Inside each track loop of a small robot sits a camera that looks sideways. This part houses it and carries the track's two supports. Datum: the side frame's outer face, midway between the axles, at axle height.

- Camera board 32 x 32, back face 22 mm out, holes on a 28 mm square.
- Pane 85 x 41 x 2; its outer face lies 47.3 out, against a cover that slides up to 8 mm across it.
- M3 threads in the frame at (±35.5, ±25.5). A 1.8 mm plate lies on the frame and must be clamped. Two of the threads start in seats 7 mm wide and 1 mm deep, with 7 mm holes in the plate over them: aft above and fore below on the robot's left, aft below and fore above on its right. The plate is open where the lead passes.
- The lead passes with its plug on, needing 13 mm, through a 16.5 mm hole in the frame 24 mm aft. The frame's face there lies 4.9 mm below the datum.
- Track supports, one above and one below: 10 wide, centred 27 out, clipped on without tools. Belt teeth pass at ±52.
- Mud and water stay out.
- 200 a year.

A sealed box, a cable duct and the holders for two supports come together here, which is easy to print in PA12 and awkward to mill.

The box is 80 x 36 mm inside with 1.5 mm walls. It widens at the outer end into a rebate for the pane, which lies on 2 mm foam squeezed to 1.35. Four bosses hold the camera.

Four columns of 6.5 mm stand outside the box, on the frame's threads. Each does three jobs: a long M3 screw runs through it, its foot clamps the plate, and a track support clips round it between two 9 mm collars with 0.2 mm of play on each side. A 2.5 mm web ties each column to the box. Two diagonal columns have pilots that reach through the plate into the frame and place the part.

The duct is a 16 mm spigot with a 13 mm bore. Its 22 mm shoulder stops 2 mm off the frame, which leaves room for a foam ring.

The model, in CadQuery:

```python
"""Pod core. A sealed box for the side camera, with four columns that carry the skids (the track supports) and clamp the inner plate on the frame.

x runs aft and z outward; y runs up on the robot's left side and down on its right. z = 0 is the plate's outer face, 1.8 outside the brief's datum.
The constants' names keep the robot's axes: _X counts outward from its middle, with the datum at HULL_X, and _Y counts aft.
"""

import cadquery as cq

TRACK_X = 101
HULL_X = 74
FRAME_T = 6
FRAME_WEB = 1.1
FRAME_X = HULL_X - FRAME_T
PRINT_GAP = 0.2
CLEAR = {2: 2.4, 2.5: 2.9, 3: 3.4, 4: 4.5}  # clearance holes
PANE_T = 2
PANE_LAP = 2.5
PLATE_WEB = 1.8
COVER_X = 116.4
COVER_T = 8.5
COVER_WEB = 3.6
CAMERA_PITCH = 28
CAMERA_HOLES = [(u * CAMERA_PITCH / 2, v * CAMERA_PITCH / 2) for u in (-1, 1) for v in (-1, 1)]
SIDE_CAMERA_X = 96
CORE_X = HULL_X + PLATE_WEB
CORE_L = COVER_X + COVER_T - COVER_WEB - CORE_X
CORE_ROOM, CORE_CORNER, CORE_WALL = (80, 36), 5, 1.5
PANE_SIZE = [size + 2 * PANE_LAP for size in CORE_ROOM]
CORE_SCREWS = [(y, z) for y in (-35.5, 35.5) for z in (-25.5, 25.5)]
CORE_PILOTS, CORE_PILOT = CORE_SCREWS[::3], (7, 1)  # two columns reach through the inner plate into the frame
COLUMN_D, COLUMN_L, COLUMN_COLLAR, COLUMN_WEB = 6.5, 33, (9, 1.6), 2.5  # each screw runs through a column, on which a skid sits between two collars
PORT_Y = 24
PORT = (13, 16, 22)
PORT_GASKET_GAP = 2
PANE_GASKET_GAP = 1.35
SKID_W = 10


def level(z):
    return cq.Workplane("XY", origin=(0, 0, z))


def rounded_block(size, margin, corner, z, height):
    """A block with rounded upright edges, larger than size by the margin on each side."""
    return level(z).rect(size[0] + 2 * margin, size[1] + 2 * margin).extrude(height).edges("|Z").fillet(corner)


def rounds(places, d, z0, z1):
    """Bosses or holes of diameter d, from z0 to z1."""
    return level(z0).pushPoints(places).circle(d / 2).extrude(z1 - z0)


rebate, shoulder, (collar, high) = CORE_L - PANE_T - PANE_GASKET_GAP, FRAME_X + FRAME_WEB + PORT_GASKET_GAP - CORE_X, COLUMN_COLLAR
skid, room = TRACK_X - CORE_X, SKID_W / 2 + PRINT_GAP

core = rounded_block(CORE_ROOM, CORE_WALL, CORE_CORNER + CORE_WALL, 0, rebate)
core = core.union(
    rounded_block(
        PANE_SIZE,
        CORE_WALL + PRINT_GAP,
        CORE_CORNER + PANE_LAP + CORE_WALL + PRINT_GAP,
        rebate - CORE_WALL,
        CORE_L - rebate + CORE_WALL - PRINT_GAP,
    )
)
core = core.union(rounds(CORE_SCREWS, COLUMN_D, 0, COLUMN_L))
for z in (0, skid - room - high, skid + room):
    core = core.union(rounds(CORE_SCREWS, collar, z, z + high))
for y, z in CORE_SCREWS:
    core = core.union(level(0).center(y, z / 2).rect(COLUMN_WEB, abs(z)).extrude(COLUMN_L))

core = core.cut(rounded_block(CORE_ROOM, 0, CORE_CORNER, CORE_WALL, CORE_L))
core = core.cut(rounded_block(PANE_SIZE, PRINT_GAP, CORE_CORNER + PANE_LAP + PRINT_GAP, rebate, CORE_L))

seat = SIDE_CAMERA_X - CORE_X
core = core.union(rounds(CAMERA_HOLES, 5, CORE_WALL, seat))
core = core.cut(rounds(CAMERA_HOLES, 1.7, seat - 7, seat))
core = core.union(rounds(CORE_PILOTS, CORE_PILOT[0] - 0.3, PRINT_GAP - PLATE_WEB - CORE_PILOT[1], 0))
core = core.cut(rounds(CORE_SCREWS, CLEAR[3] + 0.2, -PLATE_WEB - CORE_PILOT[1], COLUMN_L))

(bore, spigot, flange), tip = [size / 2 for size in PORT], FRAME_X - 1 - CORE_X
port = [(bore, 0), (bore, tip), (spigot - 0.6, tip), (spigot, tip + 0.6), (spigot, shoulder), (flange, shoulder), (flange, shoulder + CORE_WALL), (spigot, 0)]
core = core.union(cq.Workplane("XZ", origin=(PORT_Y, 0, 0)).polyline(port).close().revolve(360, (0, 0), (0, 1)))
core = core.cut(rounds([(PORT_Y, 0)], PORT[0], 0, CORE_WALL))

result = core
```
